Nine cables and air tubes form a moving loop round a robot's swing axis, which turns ±170° all day, and this part holds the strands in order at each anchored end of the loop, upside down at the upper one. Measured from the middle of a flat cast seat, four Ø8 cables lie on the seat at −15, −5, 5 and 15 mm. About 9.5 mm above them lie two Ø6 tubes at −16.5 and −9 and three Ø7 cables at −1, 7.5 and 16, under a flat bar 52 mm long that is drawn toward the seat by two M3 screws at ±22.5; the seat gives room for 60 by 12 mm, the place is dry, and 1,600 are needed a year.

The strands must neither creep lengthwise nor chafe, so the part grips each one in its own notch and is made of acetal, which is kind to cable jackets. It is a flat outline, 52 by 16.6, laser cut from 8 mm sheet, and only the two screw holes are drilled.

The lower layer's notches open on one edge and the upper layer's on the other. Each is as wide as its strand but 0.4 less deep, so seat and bar squeeze every strand by 0.4 as the screws close. The height follows from the notches: 7.6 and 6.6 deep, with 2.4 of web between them. Neighbouring notches keep 2 mm of wall on the Ø8 side and 1.5 on the other. The Ø3.4 holes run through the full height at ±22.5 and leave 1.3 to the nearest notch.

CAD program (FreeCAD, mm):

```python
"""Harness comb. The seat lies at y = 0, with its middle at z = 4, and the bar at y = 16.6. The strands run along z."""

import FreeCAD as App
import Part
from FreeCAD import Vector

CLEAR = {3: 3.4, 4: 4.5, 5: 5.5, 6: 6.6, 8: 9, 10: 11}
MOTOR_LEADS = (8, 7)
AIR_TUBE = 6
# A strand is its diameter, its layer (0 is the lower, 1 the upper) and its track, the distance from the middle
POWER_2, POWER_1, POWER_3, POWER_4_6 = ((MOTOR_LEADS[0], 0, track) for track in (-15, -5, 5, 15))
AIR = (AIR_TUBE, 1, -16.5), (AIR_TUBE, 1, -9)
USER, SIGNAL_1_2, SIGNAL_3_6 = ((MOTOR_LEADS[1], 1, track) for track in (-1, 7.5, 16))
LOOP_STRANDS = POWER_1, POWER_2, POWER_3, POWER_4_6, SIGNAL_1_2, SIGNAL_3_6, USER, *AIR
COMB = (52, 16.6)
COMB_T = 8
COMB_SCREWS = 45
COMB_GRIP = 0.4


def comb_holes(height):
    """Screw holes"""
    return [Part.makeCylinder(CLEAR[3] / 2, height, Vector(x, 0, COMB_T / 2), Vector(0, 1, 0))
            for x in (COMB_SCREWS / 2, -COMB_SCREWS / 2)]


def comb_notches():
    """A notch for each strand, less deep than the strand is thick: the lower layer's on the edge at y = 0 and the upper layer's on the other."""
    notches = []
    for d, layer, track in LOOP_STRANDS:
        r = d / 2
        edge = layer * COMB[1]
        inward = -1 if layer else 1
        bottom = edge + inward * (d - COMB_GRIP)
        centre = bottom - inward * r
        a, b = Vector(track - r, edge, 0), Vector(track - r, centre, 0)
        c, e = Vector(track + r, centre, 0), Vector(track + r, edge, 0)
        wire = Part.Wire([
            Part.LineSegment(a, b).toShape(),
            Part.Arc(b, Vector(track, bottom, 0), c).toShape(),
            Part.LineSegment(c, e).toShape(),
            Part.LineSegment(e, a).toShape(),
        ])
        notches.append(Part.Face(wire).extrude(Vector(0, 0, COMB_T)))
    return notches


comb = Part.makeBox(COMB[0], COMB[1], COMB_T, Vector(-COMB[0] / 2, 0, 0))
for tool in comb_notches() + comb_holes(COMB[1]):
    comb = comb.cut(tool)

result = comb
Part.show(result)
```
